A roller holds up the upper run of a rubber track, 120 mm wide, on a cargo carrier. Distances are outboard from the vehicle's middle, in mm. The track is centred at 301, and guide horns on its inner face, 18 mm high and 36 mm across in all, must pass freely. The belt needs a 150 mm running diameter and bends by 21 degrees here; with 3,000 N of pull in reverse, that presses on the roller with about 1,100 N. The roller turns on a knurled steel sleeve, 55.1 mm in diameter, which holds the bearings and lies from 265 to 347. It must stay on the sleeve when wet or warm. A fixed collar 28 mm in diameter passes out at the outboard end. Axle flange and guard leave the space from 246 to 355. Mud gets everywhere. 100 a year.

Cast PA6 doesn't rust and runs on rubber without a tyre. At 100 a year it is turned from bar; a mould would not pay.

The roller is 92 mm wide, from 259 to 351, which leaves 4 mm to the guard. A groove centred on the track, 42 mm wide and 21 mm deep, gives the horns 3 mm on each side and below. The belt runs on the rims beside it, whose outer edges are rounded by 2 mm.

The 55 mm bore is 0.1 mm under the sleeve's size, a press fit. Nylon swells and loosens, so the fit isn't trusted alone: a 4 mm lip closes the outboard end, and a groove of 58 mm diameter at the inboard end takes a standard retaining ring. The sleeve is shut in between them.

The lip's 30 mm eye clears the fixed collar by 1 mm all round. Under the groove, 26.5 mm of nylon remains round the sleeve.

CAD program (build123d, mm):

```python
"""Top roller; z runs outboard from its inboard face, which lies 259 from the vehicle's middle."""

from build123d import *

UP = (Align.CENTER, Align.CENTER, Align.MIN)
DOWN = (Align.CENTER, Align.CENTER, Align.MAX)
LEAD_IN = 0.5
TRACK_X = 301
ROAD_D = 150
WHEEL_W = 92
IDLER_X = 259
GROOVE_W, GROOVE_DEEP = 42, 21
WHEEL_LIP, WHEEL_EYE, WHEEL_EDGE = 4, 30, 2
SLEEVE_D = 55
SLEEVE_START = 6
SLEEVE_END = WHEEL_W - WHEEL_LIP
SLEEVE_CLIP = (58, 2.15, 2)  # DIN 472, in the nylon: groove, its width, ring


def rims(part, d, z):
    """The round edges of a diameter at a height."""
    return part.edges().filter_by(GeomType.CIRCLE).filter_by(lambda e: abs(e.radius - d / 2) < 0.01 and abs(e.arc_center.Z - z) < 0.01)


d = ROAD_D
inboard_x = IDLER_X

with BuildPart() as tyre:
    Cylinder(d / 2, WHEEL_W, align=UP)
    fillet(tyre.edges().filter_by(GeomType.CIRCLE), WHEEL_EDGE)
    with Locations((0, 0, TRACK_X - inboard_x)):
        Cylinder(d / 2, GROOVE_W, mode=Mode.SUBTRACT)
        Cylinder(d / 2 - GROOVE_DEEP, GROOVE_W)
    Cylinder(SLEEVE_D / 2, SLEEVE_END, align=UP, mode=Mode.SUBTRACT)
    Cylinder(WHEEL_EYE / 2, WHEEL_W, align=UP, mode=Mode.SUBTRACT)
    with Locations((0, 0, SLEEVE_START)):  # for the ring behind the sleeve
        Cylinder(SLEEVE_CLIP[0] / 2, SLEEVE_CLIP[1], align=DOWN, mode=Mode.SUBTRACT)
    chamfer(rims(tyre, SLEEVE_D, 0), 2 * LEAD_IN)

result = tyre.part
```
